Behind the front cover of a mobile robot sits a depth camera with three lenses in a row. A dark pane should hide its housing without disturbing the picture.

Requirements, from the centre of the pane's outer face:

- The cover has a recess with round ends, 108 × 37 mm and 2 mm deep, with a land 3 mm wide all round. The pane should lie flush.
- Lens centres at x −29, 0 and 29 mm. The lens fronts lie 3.3 mm behind the outer face; each pupil is 5 mm across and sees 80° wide.
- Nothing may colour or blur the light to the lenses.
- The lenses should look evenly framed from outside.
- Wiped with a damp cloth; no load.
- 600 a year.

Even a clear pane reflects some light back into a lens, and a dark one would also dim it. So the pane is black acrylic with an open hole at each lens.

A hole of 12 is wide enough. From the pupil's edge at radius 2.5, a ray at 40° moves out 3.3 × tan 40° = 2.8 on its way to the outer face, so it passes at 5.3, inside the hole's radius of 6.

The sheet is 2 thick, to lie flush. The outline is 107.7 × 36.7, which leaves 0.15 all round for adhesive, and the land carries the edge.

A laser cuts the outline and the holes and leaves clean edges in acrylic. In the same set-up it engraves a ring round each lens, 18 in diameter, 0.5 wide and 0.3 deep. The rings frame the lenses without extra parts. The price of open holes is that dust can reach the lens fronts, which then need wiping.

The part in CadQuery (millimetres):

```python
"""Camera window. The origin is the middle of its back; the outer face lies at z = 2."""

import cadquery as cq

WINDOW_L = 108
WINDOW_H = 37
LENS_PITCH = 29
LENS_D = 12
BEZEL_D = 18
BEZEL_W = 0.5
BEZEL_DEPTH = 0.3
WINDOW_T = 2
GLUE_GAP = 0.15

result = (
    cq.Workplane("XY")
    .slot2D(WINDOW_L - 2 * GLUE_GAP, WINDOW_H - 2 * GLUE_GAP)
    .extrude(WINDOW_T)
    .cut(
        cq.Workplane("XY")
        .rarray(LENS_PITCH, 1, 3, 1)
        .circle(LENS_D / 2)
        .extrude(WINDOW_T)
    )
    # a bezel ring round each lens
    .cut(
        cq.Workplane("XY", origin=(0, 0, WINDOW_T - BEZEL_DEPTH))
        .rarray(LENS_PITCH, 1, 3, 1)
        .circle((BEZEL_D + BEZEL_W) / 2)
        .rarray(LENS_PITCH, 1, 3, 1)
        .circle((BEZEL_D - BEZEL_W) / 2)
        .extrude(BEZEL_DEPTH)
    )
)
```
